A treadmill's folded deck is held up by a gas spring, and this part must lock it there mechanically. Distances run down the gas spring from its upper pin.

- The pin is 10 mm thick, between lugs 37.5 mm apart. The spring's eye on it is 25 mm across and 16 mm wide.
- The rod is 14 mm thick and the cylinder 28 mm. With the deck up, the cylinder's end lies at 540 mm; with the deck down, at 239 mm.
- A leaf spring, 15 mm wide, is screwed on with an M4 screw at 42 mm, on the runner's side. Between 58 and 120 mm it must reach in to the rod, and so swing the part toward the runner.
- Load when locked: 1.9 kN along the axis.
- The runner's foot pushes it back to release the deck. It must then find its own line, so that the cylinder can pass.
- 30,000 a year, in a dry room.

The cylinder has to pass and then be blocked, so the part is a tube round the gas spring: 35 x 2 mm mild steel, sawn from stock and painted. Its 31 mm bore leaves 1.5 mm round the cylinder.

The bearing edge lies at 536 mm, 4 mm short of the cylinder's end, so the tube can swing in freely. It comes to rest against the rod, 8.5 mm off centre, and its wall then covers some 33 mm of arc on the cylinder's end. 1,900 N / (33 x 2 mm) = 29 MPa.

On the runner's side half of the tube runs on for another 30 mm as a tongue. A foot pushes the tube until the tongue meets the cylinder's side; the tube is then in line and the cylinder slides in.

A milled slot, 16 mm wide and 72 mm long, lets the leaf spring through, with a 4 mm hole for its screw above. The pin hole is 10.2 mm.

The part in CadQuery (millimetres):

```python
"""Latch tube. Hangs round the gas spring. When the deck is up, its spring swings it behind the cylinder's end. A foot pushes it back until its tongue meets the cylinder, which then slides in."""

import cadquery as cq

LATCH_TUBE = (35, 2)
LATCH_ENDS = (-14, 536)
LATCH_TONGUE = 30
LATCH_PIN = 10.2
LATCH_SLOT = (16, 64, 120)
LEAF_SCREW = 42


(d, wall), (start, end), (width, a, b) = LATCH_TUBE, LATCH_ENDS, LATCH_SLOT
tube = (
    cq.Workplane("XY", origin=(0, 0, start))
    .circle(d / 2)
    .circle(d / 2 - wall)
    .extrude(end + LATCH_TONGUE - start)
)
tube = tube.cut(
    cq.Workplane("XY", origin=(0, -d / 2, end))
    .box(d, d, LATCH_TONGUE, centered=(True, True, False))
)
tube = tube.cut(
    cq.Workplane("XZ")
    .center(0, (a + b) / 2)
    .slot2D(b - a + width, width, 90)
    .extrude(-d)
)
tube = tube.cut(cq.Workplane("YZ").circle(LATCH_PIN / 2).extrude(d, both=True))
tube = tube.cut(cq.Workplane("XZ").center(0, LEAF_SCREW).circle(4 / 2).extrude(-d))

result = tube
```
